This is the straight main member of a manipulator's forearm, which hangs under a vertical elbow axis and carries 1.3 kN·m of bending there, together with 0.4 kN·m of twist. From that axis, a second member of 76.2 mm square tube joins it 746 mm out and slopes down at 30 degrees, a brake and an end plate need it to run 72 mm back, and a 28.5 mm air conduit, in a grommet for a 38 mm hole and a 3 mm wall, enters from below 98 mm out and runs on inside. Sixty are needed a year, and no water may stay inside.

Twist and bending together call for a closed section, and the conduit needs room inside. A square tube of 76.2 mm matches the sloping member and offers flat faces for welding.

With a 3 mm wall in S355, bending at the axis gives 1,300,000 / 19,800 = 66 MPa, and twist adds 12 MPa of shear. The weak place is the conduit's 38 mm hole in the lower wall. There about 13.2 cm³ of section modulus is left for 1.2 kN·m, or 91 MPa, which is still a quarter of the yield.

The outer end is sawn at 15 degrees, half the bend, so both tubes meet with the same outline. The back end is square. A 6 mm hole in the underside, 15 mm out from the axis, drains the tube. Sawing and two drilled holes are all the work it needs.

CAD program (CadQuery, mm):

```python
"""Forearm tube."""

import math
import cadquery as cq


def tan(degrees):
    return math.tan(math.radians(degrees))


LINK_WALL = 3
FORE_W = 76.2
FORE_BACK = 72
KNEE_X = 746
KNEE_ANGLE = 30
FORE_WALL = LINK_WALL
FORE_HOSE_X = -98
FORE_DRAIN_X = -15
FORE_DRAIN_D = 6
MAIN_HOLE = 38


def rounded_bar(side, radius, x0, x1):
    """Square bar along x with rounded long edges."""
    return (
        cq.Workplane("YZ", origin=(x0, 0, 0))
        .rect(side, side)
        .extrude(x1 - x0)
        .edges("|X")
        .fillet(radius)
    )


def drill(x, d):
    """Cutter for a plain hole through the bottom wall."""
    return (
        cq.Workplane("XY", origin=(x, 0, -FORE_W / 2))
        .circle(d / 2)
        .extrude(FORE_WALL)
    )


KNEE_MITRE = KNEE_ANGLE / 2

# Square tube, left long at the knee
tube = rounded_bar(FORE_W, 2 * FORE_WALL, -KNEE_X - FORE_W, FORE_BACK).cut(
    rounded_bar(FORE_W - 2 * FORE_WALL, FORE_WALL, -KNEE_X - FORE_W, FORE_BACK)
)

# Mitre at the knee, longest at the top
shift = FORE_W * tan(KNEE_MITRE)
mitre = (
    cq.Workplane("XZ")
    .polyline(
        [
            (-KNEE_X - shift, FORE_W),
            (-KNEE_X + shift, -FORE_W),
            (-KNEE_X - 2 * FORE_W, -FORE_W),
            (-KNEE_X - 2 * FORE_W, FORE_W),
        ]
    )
    .close()
    .extrude(FORE_W, both=True)
)

result = (
    tube.cut(mitre)
    .cut(drill(FORE_HOSE_X, MAIN_HOLE))
    .cut(drill(FORE_DRAIN_X, FORE_DRAIN_D))
)
```
